When the drone brakes hard, its 6.5 kg battery must not slide out of its straps. Design a stop for one end; the same piece turned round serves the other, so we need 600 a year.

Take the middle of the tray's underside as datum, y toward the battery's end and z up. The tray is 3 mm thick, ends at y 118, and has two countersunk M3 clearance holes at x ±5, y 110, with the screws coming from above. The battery's end face is at y 130, its underside at z 4, and its lower edge is rounded by 4 mm. A band in the middle, 16 mm wide, stands 0.8 mm proud of the end and the underside.

The battery slides in lengthwise over the stop. It can be lifted by about 9 mm at most, as leads run above it. Reckon with 130 N on the stop, outdoors.

The lip has to be high enough to catch the battery and low enough to lift it over. At z 11 it overlaps the band by 7.8 mm, inside the 9 mm of lift, and it reaches 3 mm above the rounded edge of the case. Its face stands at y 132, which leaves 2 mm to the case and 1.2 mm to the band.

An angle does this, laser-cut from 3 mm aluminium 5052-H32 and bent once. That alloy bends without cracking round a 3 mm inside radius. The piece is 20 mm wide, a little more than the band.

Its foot lies under the tray from y 102 outward and is tapped for the two M3 screws, so no loose nuts are needed. The weakest section is there, between the holes: 130 N x 12.5 mm over 21 mm3 is 77 MPa, against a yield of about 190 MPa. The foot runs 8 mm past the screws, and that heel props itself against the tray.

The part in CadQuery (millimetres):

```python
"""Battery stop. Its foot lies under z = 0, the tray's underside, and its lip stands up behind the battery's end."""

import cadquery as cq

BATTERY_SIZE = (196, 260, 111)
STOP_T, STOP_W, STOP_HEEL, STOP_FACE, STOP_H = 3, 20, 102, BATTERY_SIZE[1] / 2 + 2, 11  # lips at both ends of the battery
STOP_SCREWS = [(s * 5, 110) for s in (-1, 1)]

stop = (
    cq.Workplane("YZ")
    .moveTo(STOP_HEEL, 0)
    .lineTo(STOP_HEEL, -STOP_T)
    .lineTo(STOP_FACE - STOP_T, -STOP_T)
    .tangentArcPoint((STOP_FACE + STOP_T, STOP_T), relative=False)
    .lineTo(STOP_FACE + STOP_T, STOP_H)
    .lineTo(STOP_FACE, STOP_H)
    .lineTo(STOP_FACE, STOP_T)
    .tangentArcPoint((STOP_FACE - STOP_T, 0), relative=False)
    .close()
    .extrude(STOP_W / 2, both=True)
)
screw_holes = cq.Workplane("XY").pushPoints(STOP_SCREWS).circle(1.5).extrude(STOP_H, both=True)

result = stop.cut(screw_holes)
```
